- Keeps a drone camera's circuit boards from rattling inside their plastic case.
- It works between the flat inner face of the case's rear wall and a flat metal shield, 11 x 11 mm, on the rear board. The gap is 2.8 mm, give or take 0.3.
- The boards and lens weigh 3.3 g. They must be pressed forward onto fixed steps at all times, also in crashes and under motor vibration.
- It must stay on the rear wall while the camera is laid in.
- The shield gets warm: the unit uses 0.9 W.
- 50,000 a year.

The gap varies by 0.6 mm in all, so the part has to be a soft spring and not a fitted block. I take a piece of self-adhesive foam 4 mm thick. In a 2.8 mm gap it is squeezed by 1.2 mm, or 30%. At the ends of the tolerance that becomes 0.9 and 1.5 mm, so it always presses and never goes solid.

The press must also outdo a crash. If the craft hits tail first at 5 m/s and stops within 10 mm, the boards and lens are thrown back at 1250 m/s², or with 4.1 N. A common soft foam, at some 30 kPa, gives only 1.2 N on the pad's 39 mm². So the foam has to be a firm silicone sponge, of at least 130 kPa at 25% squeeze. At the smallest squeeze, 22.5%, that is some 117 kPa, or 4.6 N, and silicone keeps its spring against the warm shield. A harder blow from behind still lifts the boards off their steps for a moment.

In plan it is 8 x 5 mm with 1 mm corners. That stays well inside the 11 mm shield and leaves more than half of its face open to the air. The adhesive side goes on the rear wall, so the pad is in place before the camera. Die cutting from sheet is all that such a shape needs.

The part in FreeCAD (millimetres):

```python
"""Camera pad."""

import FreeCAD as App
import Part
from FreeCAD import Vector

PAD_CORNER = 1.0
CUSHION_L, CUSHION_W, CUSHION_T = 8, 5, 4  # self-adhesive foam, squeezed by 30%, presses the boards onto the front's steps
length = CUSHION_L
width = CUSHION_W
thickness = CUSHION_T

pad = Part.makeBox(length, width, thickness, Vector(-length / 2, -width / 2, 0))
corners = [e for e in pad.Edges if e.BoundBox.ZLength > thickness / 2]
pad = pad.makeFillet(PAD_CORNER, corners)

result = pad
Part.show(result)
```
